Anyone must be able to stop a robotic mower by pushing this flap anywhere with at most 30 N, gloved and in the rain. Measured from its hinge axis, with y to the rear and z up, the cover below offers two open cradles for 4 mm pins at x ±36.5 to ±39.3, a spring that pushes up with 4.5 N at y 41, z 2, a switch plunger at x 22, y 44, z −3 that needs about 3 N and 1.9 mm of its 2.5 mm of travel, and a land under the flap's tail, over y 55 to 62 and x ±12, that stops the flap 2.5° down. The console above has an opening from y 8.6 to 60.7, 89.4 mm wide, and a rib over y 60.5 to 63.5 whose underside, at z −7.7, is the upper stop; the face slopes 9° down to the rear, and 30,000 are needed a year.

A push on the front edge is the hard case, so the hinge has to lie ahead of the whole face. I put the pins on a leaf 2.7 mm thick that reaches forward under the console, which also keeps them down in their open cradles. The front edge of the face then has a lever of about 14 mm for a push straight down, which takes (4.5 x 41 + 3 x 44) / 14 = 23 N; square to the face it takes about 26 N, still under the 30 N allowed. In the middle it is about 9 N.

The flap is a hollow ASA moulding, 88 x 50 mm at the foot of its cap and 90 x 65 mm with leaf, pins and tongue, with walls of about 2 mm; ASA keeps its colour in the sun. A tongue at the rear rises against the console's rib. Inside, a boss cut level at rest takes the spring, and a round-ended pin of 3 mm works the plunger, so the contact stays clean as the flap tilts through 2.5°. But that tilt moves the plunger only 44.3 x sin 2.5° = 1.93 mm. This is 0.03 mm more than the switch needs and less than the mouldings scatter, so with a pin that just touches the plunger at rest, a full push might not open the switch on some mowers. I therefore made the pin 0.3 mm longer: the plunger rests 0.3 mm in and goes down to 2.2 mm, which is 0.3 mm more than the switch needs and still short of its end at 2.5 mm.

The model, in OpenSCAD:

```openscad
/*
Stop button. A flap on two stub pins, whose axis is x and lies ahead of its whole face. Its rear tongue rises against the console.

The part is drawn with its face level and the axis of its pins at y = -15.5, z = 0. STOP_TILT tilts it into its place on the mower,
whose origin is on the floor under the blade axis; STOP_AT and the places of spring, switch and upper stop count from there.
*/

$fn = 96;

DRAFT = 0.6;
FACE_DRAFT = 7;
DIAL_TOP = 206;
STOP_SIZE = [88, 50, 11];
STOP_AT = [0, 146, 189.5];
STOP_TILT = -9;
// the hinge leaf's half width and thickness, and the place of its pins on the button
STOP_LEAF_HALF = 36;
STOP_LEAF = 2.7;
STOP_PIN_Y = -15.5;
STOP_SPRING_Y = 172;
STOP_SPRING_Z = 183;
STOP_SPRING = 11;
STOP_TONGUE = STOP_SIZE[1] - 2.4;
STOP_UP_Z = 184.2;
STOP_SWITCH_AT = [22, 175, 183];
STOP_PLUNGER = [7, 6];
STOP_PLUNGER_IN = 0.3;  // how far the pin holds the plunger in at rest

width = STOP_SIZE[0];
length = STOP_SIZE[1];
height = STOP_SIZE[2];
wall = 2;
roof = 2.2;
bevel = 1.4;

// Outlines are counterclockwise lists of corners [x, y, radius].

// A symmetric outline from its half on +x.
function both(half) = [
    each half,
    for (k = [len(half) - 1 : -1 : 0]) [-half[k][0], half[k][1], half[k][2]]
];

function block(x0, y0, x1, y1, r = 0) = [[x0, y0, r], [x1, y0, r], [x1, y1, r], [x0, y1, r]];

function direction(angle) = [cos(angle), sin(angle)];

// The points of an outline, offset outward.
function outline(corners, by = 0) = [
    for (k = [0 : len(corners) - 1])
        let (
            n = len(corners),
            c = corners[k],
            before = corners[(k + n - 1) % n],
            after = corners[(k + 1) % n],
            point = [c[0], c[1]],
            come = atan2(c[1] - before[1], c[0] - before[0]),
            go = atan2(after[1] - c[1], after[0] - c[0]),
            turn = (go - come + 540) % 360 - 180,
            out = direction(come + turn / 2 - 90) / cos(turn / 2),
            r = sign(turn) * c[2],  // negative in an inner corner
            steps = max(1, ceil($fn * abs(turn) / 360))
        )
        if (r == 0) point + by * out
        else for (i = [0 : steps])
            point - r * out + (r + by) * direction(come - 90 + turn * i / steps)
];

// A solid between two offsets of an outline; low and high are [z, offset].
module loft(corners, low, high) {
    lower = outline(corners, low[1]);
    upper = outline(corners, high[1]);
    n = len(lower);
    polyhedron(
        points = [
            for (p = lower) [p[0], p[1], low[0]],
            for (p = upper) [p[0], p[1], high[0]]
        ],
        faces = [
            [for (k = [0 : n - 1]) k],
            [for (k = [n - 1 : -1 : 0]) n + k],
            for (k = [0 : n - 1]) [k, n + k, n + (k + 1) % n],
            for (k = [0 : n - 1]) [k, n + (k + 1) % n, (k + 1) % n]
        ],
        convexity = 4
    );
}

// An outline extruded up from z = 0. It narrows on the way.
module drafted(corners, h, draft = DRAFT) {
    loft(corners, [0, 0], [h, -h * tan(draft)]);
}

// A point of the mower in the button's own frame.
function from_mower(p) =
    let (q = p - STOP_AT)
    [q[0],
     q[1] * cos(STOP_TILT) + q[2] * sin(STOP_TILT),
     q[2] * cos(STOP_TILT) - q[1] * sin(STOP_TILT)];

// Things placed on the mower, in the button's own frame.
module from_mower() {
    rotate([-STOP_TILT, 0, 0]) translate(-STOP_AT) children();
}

plan = block(-width / 2, -6, width / 2, length - 6, 5);

// The hinge leaf wraps the front corners and reaches forward under the console, which keeps its pins in their cradles
leaf = both([
    [STOP_LEAF_HALF, STOP_PIN_Y, 0],
    [STOP_LEAF_HALF, STOP_PIN_Y + 5.5, 4],
    [width / 2 + 1, -5, 4],
    [width / 2 + 1, 10, 0.5]
]);

// The upper seat of the spring, level on the mower
seat_at = [0, STOP_SPRING_Y, STOP_SPRING_Z + STOP_SPRING];
seat = from_mower(seat_at);

// A round-ended pin works the switch. It holds the plunger slightly in at rest, so that a full push opens the contact despite scatter
tip = from_mower(STOP_SWITCH_AT + [0, 0, STOP_PLUNGER[1] - STOP_PLUNGER_IN + 1.5]);

module face_block() {
    bevel_z = height - bevel * cos(FACE_DRAFT);
    hull() {
        drafted(plan, bevel_z, FACE_DRAFT);
        loft(plan,
             [bevel_z, -bevel_z * tan(FACE_DRAFT)],
             [height, -height * tan(FACE_DRAFT) - bevel]);
    }
}

module hinge() {
    for (side = [0, 1]) {
        mirror([0, 0, side]) drafted(leaf, STOP_LEAF / 2);
        mirror([side, 0, 0])
            translate([STOP_LEAF_HALF - 10, STOP_PIN_Y, 0])
                rotate([0, 90, 0]) cylinder(d = 4, h = 14);
    }
}

module hollow() {
    top = height - roof;
    loft(plan,
         [-2, -wall + 2 * tan(FACE_DRAFT)],
         [top, -wall - top * tan(FACE_DRAFT)]);
}

module tongue() {
    difference() {
        drafted(block(-12, length - 7.5, 12, STOP_TONGUE, 0.5), 4);
        from_mower()
            translate([0, 0, STOP_UP_Z]) cylinder(d = 500, h = DIAL_TOP - STOP_UP_Z);
    }
}

module spring_seat() {
    boss = height - 1;
    hole = height - roof;
    difference() {
        translate([0, seat[1], 0])
            cylinder(r1 = 5.2, r2 = 5.2 + boss * tan(DRAFT), h = boss);
        from_mower()
            translate(seat_at - [0, 0, 20]) cylinder(d = 30, h = 20);
        translate([0, seat[1], 0])
            cylinder(r1 = 2.8, r2 = 2.8 - hole * tan(DRAFT), h = hole);
    }
}

module switch_pin() {
    top = height - 1 - tip[2];
    translate(tip)
        rotate_extrude()
            polygon(outline([[0, -1.5, 0], [1.5, -1.5, 1.45], [1.6, top, 0], [0, top, 0]]));
}

union() {
    difference() {
        union() {
            face_block();
            hinge();
        }
        hollow();
    }
    tongue();
    spring_seat();
    switch_pin();
}
```
